- Two jobs at the rear end of a motor's rotor: clamp the rear bearing's inner ring, and carry the magnet that an angle chip reads.
- Datum: the bearing's rear face; sizes in mm.
- Bearing: inner ring from 12 to 14.9 across; the fixed outer ring begins at 18.1. Only the inner ring may be touched.
- Hub inside the bearing: 8.0 bore, 4.9 deep from the datum; the hub's end lies 0.3 ahead of it.
- Shaft in the hub's middle: M3 male thread, from 4 ahead of the datum up to the datum.
- Magnet: 6 across, 2.5 thick, centred on the axis.
- Chip: its face is 4.2 behind the datum, and it reads best across about 1.
- Clamp the ring with more than 280 N. Turns at up to 1,700 rpm at rated torque, and 2,200 unloaded.
- 1,500 a year.

One turned nut does both jobs. Aluminium leaves the magnet's field alone, which plain steel would not.

A thread alone centres poorly, and an off-centre magnet spoils the angle. So a 7.96 pilot runs in the hub's 8.0 bore, cut in line with the M3 thread.

The flange is 14.6 across and 1.4 thick. It bears on the inner ring and stays inside its 14.9 edge, clear of the outer ring. Because the hub ends short, the flange presses on the bearing alone. But so wide a flange rubs at a mean radius of 6.7. At a friction of 0.15, each newton of clamp takes 0.08 N mm for the pitch, 0.23 for the thread's friction and 1.01 for the flange's, 1.32 in all. The 0.25 N m set for the nut gives about 250/1.32 = 190 N, which misses the 280. It must be tightened to 0.5 N m, which gives about 380 N, and still 289 at a friction of 0.2. The M3 shaft bears that, as only about 0.12 N m of it reaches the thread.

Behind the flange is a 9.6 head with two flats, 8 apart, for a thin spanner. Its pocket, 6.05 across and 2.5 deep, holds the magnet flush with the end. The magnet is glued in, as it has 0.05 of play there. That end is 3.2 behind the datum, which leaves 1.0 to the chip.

CAD program (CadQuery, mm):

```python
"""Magnet holder. A nut, centred by its pilot in the hub, with the sensing magnet's pocket and two spanner flats.

Its flange clamps the rear bearing's inner ring against the hub's shoulder. The 0.25 N m set for it clamps too weakly: it must be tightened to 0.5 N m, with thread locker.

The datum, the bearing's rear face, is at z = 19.4, and z grows toward the chip."""

import math
import cadquery as cq

LEAD_IN = 0.3
EDGE_BREAK = 0.2
M3 = 3
BEARING_W = 5
REAR_BEARING_Z = 14.4
REAR_BEARING_END = REAR_BEARING_Z + BEARING_W
SHAFT_END = REAR_BEARING_END
SENSE_T = 2.5
POCKET_D = 6.05
HOLDER_SEAT_D = 8
HOLDER_PLAY = 0.04
HOLDER_FLANGE_D, HOLDER_D, HOLDER_FLATS = 14.6, 9.6, 8
HOLDER_FRONT, HOLDER_FLANGE_Z, HOLDER_END = 15.2, 20.8, 22.6


def chamfered(corners):
    """A turned contour of (diameter, z); a third number chamfers that corner."""
    points = []
    for k, (d, z, *size) in enumerate(corners):
        if not size:
            points.append((d, z))
            continue
        for other in (corners[k - 1], corners[(k + 1) % len(corners)]):
            share = size[0] / math.hypot((other[0] - d) / 2, other[1] - z)
            points.append((d + (other[0] - d) * share, z + (other[1] - z) * share))
    return points


def half_section(corners):
    """The sketch that a turned piece is revolved from."""
    return cq.Workplane("XZ").polyline([(d / 2, z) for d, z in chamfered(corners)]).close()


pilot_d, floor = HOLDER_SEAT_D - HOLDER_PLAY, HOLDER_END - SENSE_T
holder = half_section([
    (M3, HOLDER_FRONT), (pilot_d, HOLDER_FRONT, LEAD_IN), (pilot_d, SHAFT_END), (HOLDER_FLANGE_D, SHAFT_END, EDGE_BREAK),
    (HOLDER_FLANGE_D, HOLDER_FLANGE_Z, EDGE_BREAK), (HOLDER_D, HOLDER_FLANGE_Z),
    (HOLDER_D, HOLDER_END, LEAD_IN), (POCKET_D, HOLDER_END, LEAD_IN), (POCKET_D, floor), (M3, floor),
]).revolve(360, (0, 0, 0), (0, 1, 0))

flats = (
    cq.Workplane("XY", origin=(0, 0, HOLDER_FLANGE_Z))
    .pushPoints([(0, -(HOLDER_FLATS + HOLDER_D) / 2), (0, (HOLDER_FLATS + HOLDER_D) / 2)])
    .rect(2 * HOLDER_D, HOLDER_D)
    .extrude(HOLDER_END - HOLDER_FLANGE_Z)
)

result = holder.cut(flats)
```
